Eight probe heads hang beneath this plate and slide on its underside, above a wafer. Any tilt there moves a tip off its height. Measure from the wafer's centre axis and the underside; angles run from the right, with the front at 270°.

- **Heads:** wedges lying from 35 to 86 mm out, at 18, 54, 126, 162, 198, 234, 306 and 342°. Each hangs on an M3 screw at radius 53 whose thread reaches 7 mm up, and slides up to 0.9 mm inward and 4.1 mm outward. Its M3 height screw, at radius 38, stands 3.5 mm above the underside and is turned from above.
- **Setting lever:** a 5.96 mm ball that rests in the plate at radius 76, over each head, and a 3 mm ball 8 mm lower that moves the head. It tilts all round.
- **Supports:** M5 at (±84, −78) and (0, 118).
- **Terminal arms:** M3 at radii 70 and 84, 21° either side of the front. They may bring 100 N, 160 mm out.
- **Rim:** twenty M3 × 6 screws from above at radius 94, every 18° from 9°.
- **Loading:** a 58 mm wafer support passes out to the left and stops 131 mm from the axis. It must then lie open from above.

A microscope looks down through the middle, with a lamp beside it. Make 40 a year.

The wafer support's inner edge stops 131 − 29 = 102 mm from the axis, so the plate can be 200 mm across and still leave it open. The three supports lie further out than that, so they get lugs 22 mm wide.

I laser-cut the outline from 10 mm 6061 plate, then mill and tap it. The underside is lapped, because the heads take their height from it. Black anodising cuts glare under the microscope.

The middle opening is 88 mm, for view, light and the heads' height screws. With a head fully out, its screw reaches 38 + 4.1 + 1.5 = 43.6 mm from the axis, 0.4 mm short of the opening's edge. Round it, a recess of 118 mm across and 3 mm deep in the top leaves 7 mm of metal, so the heads' 7 mm threads end flush.

Each lever socket has three steps. A 6 mm bore from above guides the large ball, which rests on the edge of a 5 mm throat. Below that, the hole opens to 10 mm so the lever's neck can tilt. Twenty M3 holes also run round the rim at radius 94.

The model, in FreeCAD:

```python
"""Ring."""

import math
import FreeCAD as App
import Part
from FreeCAD import Vector

POSTS = [(-84, -78), (84, -78)]
REAR_POST = (0, 118)
RING_D = 200
RING_BORE = 88
RING_RECESS = 118
RING_STEP = 3
RING_T = 10
RIM_R = 94
STATIONS = [9 + 18 * k for k in range(20)]
ARM_ANGLE = 21
ARM_HOLES = (70, 84)
HEADS = (126, 162, 198, 234, 54, 18, 342, 306)
PIVOT_R = 53
SETTING_R = 76
SETTING_SEAT = 5.3
Z = Vector(0, 0, 1)


def polar(r, angle):
    return r * math.cos(math.radians(angle)), r * math.sin(math.radians(angle))


def holes(d, z0, z1, *places):
    """Cylinders from z0 to z1, to cut as holes."""
    return [Part.makeCylinder(d / 2, z1 - z0, Vector(x, y, z0)) for x, y in places or [(0, 0)]]


def arm(post, width):
    """Round-ended arm from inside the ring out to a post."""
    length = math.hypot(*post)
    r = width / 2
    a, b = Vector(length / 2, -r, 0), Vector(length, -r, 0)
    c, d = Vector(length, r, 0), Vector(length / 2, r, 0)
    outline = Part.Wire([
        Part.makeLine(a, b),
        Part.Arc(b, Vector(length + r, 0, 0), c).toShape(),
        Part.makeLine(c, d),
        Part.makeLine(d, a),
    ])
    solid = Part.Face(outline).extrude(Vector(0, 0, RING_T))
    return solid.rotated(Vector(0, 0, 0), Z, math.degrees(math.atan2(post[1], post[0])))


# The disc's seam is turned to lie inside the rear arm
disc = Part.makeCylinder(RING_D / 2, RING_T).rotated(Vector(0, 0, 0), Z, 90)
ring = disc.multiFuse([arm(post, 22) for post in (*POSTS, REAR_POST)]).removeSplitter()

# Upright edges where the arms leave the disc
corners = [e for e in ring.Edges
           if e.BoundBox.ZLength > RING_T / 2
           and abs(math.hypot(e.CenterOfMass.x, e.CenterOfMass.y) - RING_D / 2) < 0.1]
ring = ring.makeFillet(7, corners)

ring = ring.cut(holes(RING_BORE, 0, RING_T))
ring = ring.cut(holes(RING_RECESS, RING_T - RING_STEP, RING_T))
ring = ring.cut(holes(5.5, 0, RING_T, *POSTS, REAR_POST))
ring = ring.cut(holes(3, 0, RING_T, *[polar(RIM_R, az) for az in STATIONS], *[polar(PIVOT_R, az) for az in HEADS]))
ring = ring.cut(holes(3, 0, RING_T, *[polar(r, 270 + side * ARM_ANGLE) for r in ARM_HOLES for side in (-1, 1)]))
for d, span in ((5, (0, RING_T)), (6, (SETTING_SEAT, RING_T)), (10, (0, 4))):  # sockets for the setting lever's large ball
    ring = ring.cut(holes(d, *span, *[polar(SETTING_R, az) for az in HEADS]))

result = ring.removeSplitter()
Part.show(result)
```
